Customers fix this workshop press to the floor with four M12 anchors, one at each end of its two feet, and each anchor needs a seat between the foot's two side plates, which stand on the floor 80 mm apart. From the foot's middle the anchor is 225 mm out and its seat is 20 mm above the floor; the side plates reach from 192 mm out at the floor, or 183 mm at seat height, to 248 mm. A 400 N push on the raised lever tips the press with about 412 N m, and its 134 kg resist with 332 N m, so a rear anchor, 477 mm behind the front tips, may have to hold 80 / 0.477 = 168 N. Floors are often wet, and 6,000 seats a year are needed.

An anchor has to hold about 170 N through a seat that spans 80 mm. I use 3.42 mm S235, laser-cut and folded once, 80 mm wide to fit between the side plates and welded to both.

The flat part carries a 13 mm hole, 0.5 mm clear round an M12 anchor. It lies 32 mm from the folded face and 22 mm from the outer edge, which leaves room for a washer. Taken as a simple beam without its fold, the seat sees 170 N x 80 mm / 4 = 3.4 N m. Across the 41 mm left beside the hole that is 43 MPa.

The seat alone can't take the tightening of its anchor. An M12 expansion anchor is commonly tightened to about 50 N m, which clamps with 50 / (0.2 x 0.012) = 21 kN, while the same beam yields at 170 N x 235 / 43 = 930 N; the fold and the welds help, but not twentyfold. Each seat is therefore packed solid, so that the clamping force goes straight down into the floor. I have asked the foot's designer to add the packer as a loose piece, four to a press: steel, galvanised because the floor is often wet, 40 mm square and 15 mm thick with a 13 mm hole. Stainless shims from 0.1 to 1 mm thick come with it and fill the rest of the 16.6 mm down to the floor. The packer is slid in from the outer end before the anchor goes in, and the press's instructions must say so. The pad has room for it: centred on the hole, it lies 5 mm clear of the bend and 2 mm inside the outer edge.

The inner edge is folded down, which stiffens the seat and closes the gap under it. The fold is 19.5 mm deep and so ends 0.5 mm above the floor: the side plates carry the press, and the pad can't make it rock. The pad is tumbled, then powder coated with the foot.

CAD program (CadQuery, mm):

```python
"""Foot pad. Measured from its bend; its inner edge is folded down to the floor."""

import cadquery as cq

PLATE_PLAY = 0.5  # between the fold and the floor
LEG_W = 80
BASE_T = 3.42
PAD_Z, PAD_Y, PAD_L, ANCHOR_Y, ANCHOR_D = 20, 193, 54, 225, 13

drop = PAD_Z - PLATE_PLAY
pad = (
    cq.Workplane("YZ")
    .polyline([(0, 0), (0, -drop), (BASE_T, -drop), (BASE_T, -BASE_T), (PAD_L, -BASE_T), (PAD_L, 0)])
    .close()
    .extrude(LEG_W / 2, both=True)
)
pad = pad.edges(cq.selectors.NearestToPointSelector((0, BASE_T, -BASE_T))).fillet(BASE_T)
pad = pad.edges(cq.selectors.NearestToPointSelector((0, 0, 0))).fillet(2 * BASE_T)

anchor_hole = (
    cq.Workplane("XY", origin=(0, ANCHOR_Y - PAD_Y, 0))
    .circle(ANCHOR_D / 2)
    .extrude(-drop)
)
pad = pad.cut(anchor_hole)  # for an M12 floor anchor, which clamps the seat onto a loose packer

result = pad
```
